- 8,000 a year, for the wheel at the rear end of a rubber track. The axle stands still, slides to tension the track, and is then clamped.
- Datum: the inner face of the inner wall, positive outward.
- Two steel walls, at 0 to 3 and 91 to 94, each with a slot 12.5 wide for the sliding.
- Between them a fork with 12.3 mm holes, its legs centred at 4.75 and 89.25, and two bearings of 12 mm bore centred at 31.75 and 62.25. Sleeves fill the spaces.
- Room: a cover at 109 outside, a plate at -29 inside.
- Once the track unit stands on the machine, only the outer end can be reached.
- Load: 1.6 kN across the axle, shared by the bearings. Mud and water.

Each bearing puts 800 N on the axle, 27 mm from the nearer fork leg. That is 21.6 N m, or 128 MPa in a 12 mm shank, so I take C45, turned and zinc plated.

A 22 mm head, 5 mm thick, bridges the slot in the inner wall. The 11.98 mm shank slides through the bearings and ends at 93, 1 mm short of the outer wall's face. The nut therefore clamps the wall through its washer and never runs up against the shank. Behind a short 8 mm relief comes an M10 thread to 108.5, just inside the cover and long enough for a 2.5 mm washer and a self-locking nut.

Such a nut would turn the axle with it, and the head is out of reach. So the outer end has a 5 mm hexagon socket: a key holds the axle while a spanner turns the nut.

The part in build123d (millimetres):

```python
"""Idler axle."""

import math
from build123d import *

def tan(degrees):
    return math.tan(math.radians(degrees))


def polar(radius, count, start=0):
    return [(radius * math.cos(a := math.radians(start + 360 * k / count)), radius * math.sin(a)) for k in range(count)]


AXLE_D = 12
AXLE_THREAD = 10
CUT = Mode.SUBTRACT


def outline(points):
    """A face from corners (u, v) or (u, v, radius)."""
    corners, ends, edges = [Vector(p[0], p[1]) for p in points], [], []
    for k, p in enumerate(points):
        here = corners[k]
        back, on = (corners[k - 1] - here).normalized(), (corners[(k + 1) % len(points)] - here).normalized()
        radius, half = p[2] if len(p) > 2 else 0, math.radians(back.get_angle(on)) / 2
        ends.append((here + back * radius / math.tan(half), here + on * radius / math.tan(half)))
        if radius:
            edges.append(Edge.make_three_point_arc(ends[-1][0], here + (back + on).normalized() * (radius / math.sin(half) - radius), ends[-1][1]))
    edges += [Edge.make_line(a[1], b[0]) for a, b in zip(ends, ends[1:] + ends[:1]) if (a[1] - b[0]).length > 1e-6]
    face = Face(Wire(edges))
    return face if face.normal_at().Z > 0 else -face


def grown(points, by):
    """The outline with each side moved outward."""
    turn = math.copysign(1, sum(a[0] * b[1] - a[1] * b[0] for a, b in zip(points, points[1:] + points[:1])))
    moved = []
    for a, p, b in zip(points[-1:] + points[:-1], points, points[1:] + points[:1]):
        m, n = (Vector(q[1] - o[1], o[0] - q[0]).normalized() * turn for o, q in ((a, p), (p, b)))
        step = (m + n) * (by / (1 + m.dot(n)))
        radius = p[2] if len(p) > 2 else 0
        moved.append((p[0] + step.X, p[1] + step.Y, radius and max(radius + by * turn * math.copysign(1, m.cross(n).Z), 0.4)))
    return moved


def tapered(points, start, end, draft=0, at=Plane.XY, grow=0):
    """A prism on the outline from start to end along the plane's normal; it narrows toward end by the draft."""
    foot = grown(list(points), grow)
    base = at * outline(foot).translate((0, 0, start))
    if not draft:
        return Solid.extrude(base, at.z_dir * (end - start))
    head = at * outline(grown(foot, -abs(end - start) * tan(draft))).translate((0, 0, end))
    return Solid.make_loft([base.outer_wire(), head.outer_wire()], ruled=True)


def turned(profile):
    """A round piece about z from its half section (radius, z)."""
    with BuildPart() as piece:
        with BuildSketch(Plane.XZ):
            Polygon(*profile, align=None)
        revolve(axis=Axis.Z)
    return piece.part


def stepped(steps, bore=0, edge=0.5):
    """The half section of a shaft with steps (diameter, from, to), chamfered at both ends; it tapers where two steps don't meet."""
    points = [(d / 2, z) for d, z0, z1 in steps for z in sorted({z0, z1})]
    (r0, z0), (r1, z1) = points[0], points[-1]
    return [(bore / 2, z0), (r0 - edge, z0), (r0, z0 + edge), *points[1:-1], (r1, z1 - edge), (r1 - edge, z1), (bore / 2, z1)]


KEY_SOCKET = (5, 5, 7)  # across flats, depth, and depth of the drilled hole


def key_socket(z):
    """A hexagon socket in a round piece's upper end, as tools: a key holds the piece there while its lock nut is turned."""
    flats, deep, drilled = KEY_SOCKET
    return [hexagon(flats + 0.1, z - deep, z), turned([(0, z), (flats / 2, z), (flats / 2, z - drilled), (0, z - drilled - flats / 2 * tan(31))])]


AXLE_STEPS = [(22, -5, 0), (AXLE_D - 0.02, 0, 93), (8, 93, 96), (AXLE_THREAD, 96, 108.5)]
AXLE_PROFILE = stepped(AXLE_STEPS, edge=1)


def hexagon(flats, start, end):
    return tapered(polar(flats / math.sqrt(3), 6), start, end)


with BuildPart() as axle:
    add(turned(AXLE_PROFILE))
    add(key_socket(AXLE_STEPS[-1][2]), mode=CUT)

result = axle.part
```
